Design the cover that holds a toy robot's rear roller in place. Datum: the pin's axis at the roller's middle. The pin is 2.0 mm across and 20 mm long, and lies half sunk in cradles of the base floor. Their tops are level with the axis, as is the 1.6 mm rim round the roller's well, 9.6 × 24 mm inside. The roller is 22 mm in diameter and 9.0 mm over its hub, and must turn freely.

The floor offers two 5.2 mm bosses, also level with the axis, 10.4 mm to either side along the pin and 6.5 mm ahead of it. Their 2.1 mm pilot holes are 6 mm deep, with a closed bottom, and take 2.6 × 8 mm thread-forming screws.

The ground pushes roller and pin upward, so your part carries that load: about 1 N in play and 21 N for 10 s in a safety test. It also keeps fluff out of the base. Yearly need: 100,000.

This cover is a bearing cap as well as a lid, because the pin pushes up into it. A half-round seat, 2.04 mm wide and 20.3 mm long, holds the upper half of the pin over its whole length outside the roller.

A half drum of 12 mm inside radius clears the roller by 1 mm. Its walls are 1.4 mm, and its sides lean 1 degree so that it leaves the mould straight. ABS moulding gives seat, drum and flange in one piece.

The screws sit on one side of the pin only, so the load tries to tip the cap about the drum's front edge, which rests on the well's rim 13.4 mm ahead of the pin. That gives 21 × 13.4 / 6.9 = 41 N, or 20 N a screw. Through the 1.6 mm flange alone, an 8 mm screw would reach 6.4 mm down and strike the bottom of its 6 mm hole before it clamped. The flange is therefore raised to 2.6 mm under the heads, which leaves 5.4 mm of each screw in the floor.

CAD program (CadQuery, mm):

```python
"""Idler hood. About the idler's pin; it lies on z = 0."""

import math
import cadquery as cq

DRAFT = 1.0
SCREW_HOLE_D = 2.9
BOSS_D = 5.2
SEAT = 1.6
PIN_L = 20.0
PIN_SEAT = 2.04
IDLER_D = 22.0
IDLER_W = 8.0
HOOD_SCREWS, HOOD_SEAT = [(-10.4, -6.5), (10.4, -6.5)], 2.6


def lean(degrees):
    return math.tan(math.radians(degrees))


def hood_body(wall=0.0):
    """The half drum over an idler, with the seat for its pin."""
    r, width, end = IDLER_D / 2 + 2.4 - wall, IDLER_W + 4.2 - 2 * wall, PIN_L / 2 + 1.55 - wall
    grow = (r + 2) * lean(DRAFT)
    sides = (
        cq.Workplane("XY", origin=(0, 0, -1))
        .rect(width + 2 * grow, 3 * r + 2 * grow)
        .workplane(offset=r + 2)
        .rect(width, 3 * r)
        .loft(ruled=True)
    )
    pin = cq.Workplane("YZ").circle(PIN_SEAT / 2 + 1.4 - wall).extrude(end, both=True)
    below = cq.Workplane("XY").rect(100, 100).extrude(-50)
    return (
        cq.Workplane("YZ")
        .circle(r)
        .extrude(end, both=True)
        .intersect(sides)
        .union(pin)
        .cut(below)
    )


flange = (
    cq.Workplane("XY")
    .center(0, -3.4)
    .rect(28, 13)
    .extrude(SEAT)
    .edges("|Z")
    .fillet(3)
)

boss = cq.Solid.makeCone(BOSS_D / 2 + HOOD_SEAT * lean(DRAFT), BOSS_D / 2, HOOD_SEAT)
bosses = cq.Workplane("XY").pushPoints(HOOD_SCREWS).eachpoint(lambda loc: boss.moved(loc))
screw_holes = cq.Workplane("XY").pushPoints(HOOD_SCREWS).circle(SCREW_HOLE_D / 2).extrude(HOOD_SEAT)

hood = (
    hood_body()
    .union(flange)
    .union(bosses)
    .cut(screw_holes)
    .cut(hood_body(1.4))
)

result = hood
```
